Two lengthwise members carry the middle of a mobile robot's deck and rest on the walls of the equipment bay below, through which the wheels bear the robot. Each is welded between two cross members 34.9 mm square that stand 516.2 mm apart, flush with them above and below; the bay's wall is 9.5 mm thick and 354 mm long, centred under the member, with M5 threads in its top edge at the middle and 140 mm to either side. The deck lies flat on top and leaves no room for screw heads, each member bears about 500 N of deck load, the robot's arm on a front corner of the frame adds up to about 70 N·m of bending to the nearer member where it leaves the wall, and 60 are needed a year.

I take the cross members' section, 34.9 mm steel box tube with a 3 mm wall, sawn to 516.15 mm. Strength is no issue: 250 N at the end of the 81 mm that overhangs the wall gives 20 N·m, and the arm brings it to 90 N·m. Even on the section through the screw holes, with a modulus of about 2,600 mm³, that is 35 MPa, and mild steel yields at 235 MPa.

The question is how to reach the M5 screws. Flanges on the bay would need width outside the wall. Instead the screws stand inside the tube: three 5.5 mm holes in its lower wall pass their shanks, and three 12 mm holes above them let the 8.5 mm heads and the key drop through. The deck then covers the openings, and nothing stands proud. In use the wall mostly pushes up on the tube, which spares the screws. Only when the arm stretches out forward does the tube lever on the wall's front end and pull at the first screw, 37 mm behind it: 90 N·m make 2.4 kN at most, and an M5 screw of class 8.8 bears about 8 kN. The holes are drilled in a jig after welding.

CAD program (FreeCAD, mm):

```python
"""Inner tube."""

import FreeCAD as App
import Part
from FreeCAD import Vector

CLEARANCE = {2: 2.4, 2.5: 2.9, 3: 3.4, 4: 4.5, 5: 5.5, 6: 6.6, 8: 9}
FRAME_L = 586
TUBE, TUBE_WALL, TUBE_R = 34.925, 3, 4
LONG_TUBE_L = FRAME_L - 2 * TUBE
BAY_HANG_Y = (-140, 0, 140)


def rounded_bar(l, size, r):
    """Square bar along x, centred on the origin, with its long edges rounded."""
    bar = Part.makeBox(l, size, size, Vector(-l / 2, -size / 2, -size / 2))
    return bar.makeFillet(r, [e for e in bar.Edges if e.BoundBox.XLength > l / 2])


def box_tube(l):
    outer = rounded_bar(l, TUBE, TUBE_R)
    inner = rounded_bar(l, TUBE - 2 * TUBE_WALL, TUBE_R - TUBE_WALL)
    return outer.cut(inner)


# Each hole runs from the tube's axis out through one wall
holes = []
for y in BAY_HANG_Y:
    holes.append(Part.makeCylinder(12 / 2, TUBE, Vector(y, 0, 0)))  # the screw heads drop through
    holes.append(Part.makeCylinder(CLEARANCE[5] / 2, TUBE, Vector(y, 0, 0), Vector(0, 0, -1)))

tube = box_tube(LONG_TUBE_L)
for hole in holes:
    tube = tube.cut(hole)

result = tube
Part.show(result)
```
